- Connects a scrubber's squeegee bar to its lift. Staff take the bar off daily without tools, and a bar that catches on a door frame must pull off to the rear.
- Datum: centre of the bar's suction stub, on the bar's top face.
- Stub: 38 mm diameter, upright.
- Bar: 4 mm plate whose front edge is 26 mm ahead; two M6 hand knobs screw into it at 62 mm to each side, 5 mm ahead.
- Lift bracket: two upright flanges, inner faces 73.2 mm apart, flat from 85 to 42 mm ahead. Four M6 × 10 screws pass inward through the 5 mm flanges, 74 and 52 mm ahead and 23 mm up; slots there trim the bar's pitch.
- Load: up to 60 N m about the upright axis.
- Detergent and dirty water.
- Yearly need: 100.

The part has to be a plate on the bar and a pair of cheeks in the bracket. Both come from one piece of 5 mm stainless 304, laser cut, with the cheeks bent up and tapped M6, then tumbled because hands meet its edges.

The cheeks are 72.6 mm over their faces. The 0.6 mm of play lets the carrier tilt for trimming, and the four screws then draw the flanges shut on it.

Behind them the plate widens to 160 mm to reach the knobs. It is joined through a neck 49 mm wide, which stays within the flat between the two bends. In yaw the neck has 5 × 49² / 6 = 2,000 mm³, so 60 N m gives 30 MPa.

Both knob slots, 7.5 mm wide, are open to the rear, and so is the notch round the stub, which leaves it 6 mm all round. A loosened bar slides straight out. A caught one drags its clamped knobs out of the slots. It turns about the far knob, and over the 16 mm to the near slot's mouth the knobs, 124 mm apart, come 124 − √(124² − 16²) = 1.0 mm closer across the slots. Plain 6.6 mm clearance slots would leave them only 0.6 mm, and the bar would jam; 7.5 mm leaves 1.5 mm. The release torque, about 45 N m by estimate, needs a test.

CAD program (CadQuery, mm):

```python
"""Squeegee carrier. The star knobs clamp the bar in slots that are open to the rear, so that a caught tip can pull it off at about 45 N m; for that the slots are 7.5 wide.
The origin lies on the bar's top face, 368 mm ahead of the stub's centre, with y to the rear and z up."""

import cadquery as cq

LINK_W = 70
BUSH_T = 1
FORK_T = 5
FORK_W = LINK_W + 2 * BUSH_T + 1.2
BLADE_H = 52
BLADE_Z = 24
BAR_T = 4
STUB_Y = 368
STUB_D = 38
KNOB_X = 62
KNOB_Y = 363
BAR_TOP = BLADE_Z + BLADE_H + BAR_T
PITCH_Y = (294, 316)
PITCH_Z = 103
CHEEK_Y = (284, 326)
CHEEK_TOP = 114
CHEEK_PLAY = 0.6  # the carrier's cheeks slide in between the roll bracket's flanges, and the screws draw both shut
KNOB_SLOT = 7.5  # a caught bar turns as it pulls off, which brings its M6 knobs 1 mm closer across the slots
SIDES = (1, -1)

x, low, top = (FORK_W - CHEEK_PLAY - FORK_T) / 2, FORK_T / 2, CHEEK_TOP - BAR_TOP
neck = FORK_W / 2 - 2 * FORK_T - 2


def trough(half_width, floor, radius):
    """A block between the cheeks' ends, up to their top, with its two lower edges rounded."""
    return (
        cq.Workplane("XY", origin=(0, CHEEK_Y[0], floor))
        .box(2 * half_width, CHEEK_Y[1] - CHEEK_Y[0], top - floor, centered=(True, False, False))
        .edges("|Y and <Z")
        .fillet(radius)
    )


right = [(neck, CHEEK_Y[1]), (neck, CHEEK_Y[1] + FORK_T), (KNOB_X + 18, CHEEK_Y[1] + FORK_T), (KNOB_X + 18, KNOB_Y + 16)]
plate = (
    cq.Workplane("XY")
    .polyline(right + [(-px, py) for px, py in right[::-1]])
    .close()
    .extrude(FORK_T)
    .edges("|Z and (<X or >X)")
    .fillet(12)
)

stub_slot = (
    cq.Workplane("XY")
    .pushPoints([(0, STUB_Y + 20)])
    .slot2D(40 + STUB_D + 12, STUB_D + 12, 90)
    .extrude(FORK_T)
)
knob_slots = (
    cq.Workplane("XY")
    .pushPoints([(s * KNOB_X, KNOB_Y + 20) for s in SIDES])
    .slot2D(40 + KNOB_SLOT, KNOB_SLOT, 90)
    .extrude(FORK_T)
)
plate = plate.cut(stub_slot).cut(knob_slots)

cheeks = trough(x + FORK_T / 2, low - FORK_T / 2, 2 * FORK_T + 1).cut(
    trough(x - FORK_T / 2, low + FORK_T / 2, FORK_T + 1)
)
pitch_screws = (
    cq.Workplane("YZ")
    .pushPoints([(y, PITCH_Z - BAR_TOP) for y in PITCH_Y])
    .circle(6 / 2)
    .extrude(FORK_W, both=True)
)

result = plate.union(cheeks).cut(pitch_screws)
```
